A glass code disc has to run true on the tail of a motor shaft. This hub joins them.

Datum: the end face of the shaft's tail; "behind" means away from the motor.
- Shaft: 5.99 mm diameter, M3 thread in its end, free for 8 mm ahead of the datum.
- Disc: 26 mm across, 1 mm thick, bore 9.00 mm, bonded on. Its rear face belongs 2.8 mm behind the datum.
- The disc's height must be settable at assembly with a shim, 0.5 mm in the normal case.
- Fixed neighbours: a lamp holder outside 6.8 mm radius, ahead of the disc; a board 1.4 mm behind the disc's rear face, with a 7 mm hole in the middle; a sensor on it from 8.5 mm radius outward.
- Run-out goes straight into the position signal. Speed reaches 5000 rpm.
- 12,000 a year.

Everything here is about run-out, so the shaft bore, the disc's sleeve and the disc's face are turned in one chucking. Free-cutting brass C360 holds such fits well and leaves clean edges.

The 6.00 mm bore has 0.01 mm of play on the shaft and the 8.98 mm sleeve 0.02 mm in the disc. The bore is 6.5 mm deep; less the shim, 6 mm of shaft stands in it, one diameter, which keeps the disc from tilting.

The bore ends in a floor, and the shim lies between that floor and the shaft's end. One M3 screw through the 3.4 mm hole clamps all three, with its head in the board's opening.

The disc is bonded to a flange of 14 mm. That stays inside the sensor's 8.5 mm radius, and its 1 mm thickness leaves 0.4 mm to the board. The sleeve clears the lamp holder by 2.3 mm.

The model, in FreeCAD:

```python
"""Disc hub. Origin in the face that the code disc is bonded to, 2.8 mm behind the shaft's end; +Z toward the motor."""

import FreeCAD as App
import Part
from FreeCAD import Vector

seam = 0.3
sleeve_d, sleeve_h, sleeve_bore, sleeve_depth, disc_flange_d, disc_flange_t, disc_screw_hole = 8.98, 8.8, 6, 6.5, 14, 1, 3.4


def half_section(points):
    """Half of a turned section, from (radius, height) corners."""
    corners = [Vector(r, 0, z) for r, z in points]
    return Part.Face(Part.makePolygon(corners + corners[:1]))


hub_outside = [(sleeve_d / 2 - seam, sleeve_h), (sleeve_d / 2, sleeve_h - seam), (sleeve_d / 2, 0), (disc_flange_d / 2, 0), (disc_flange_d / 2, -disc_flange_t)]
hub_inside = [(sleeve_bore / 2 + seam, sleeve_h), (sleeve_bore / 2, sleeve_h - seam), (sleeve_bore / 2, sleeve_h - sleeve_depth),
              (disc_screw_hole / 2, sleeve_h - sleeve_depth), (disc_screw_hole / 2, -disc_flange_t)]

hub = half_section([*hub_outside, *reversed(hub_inside)]).revolve(Vector(0, 0, 0), Vector(0, 0, 1), 360)

result = hub
Part.show(result)
```
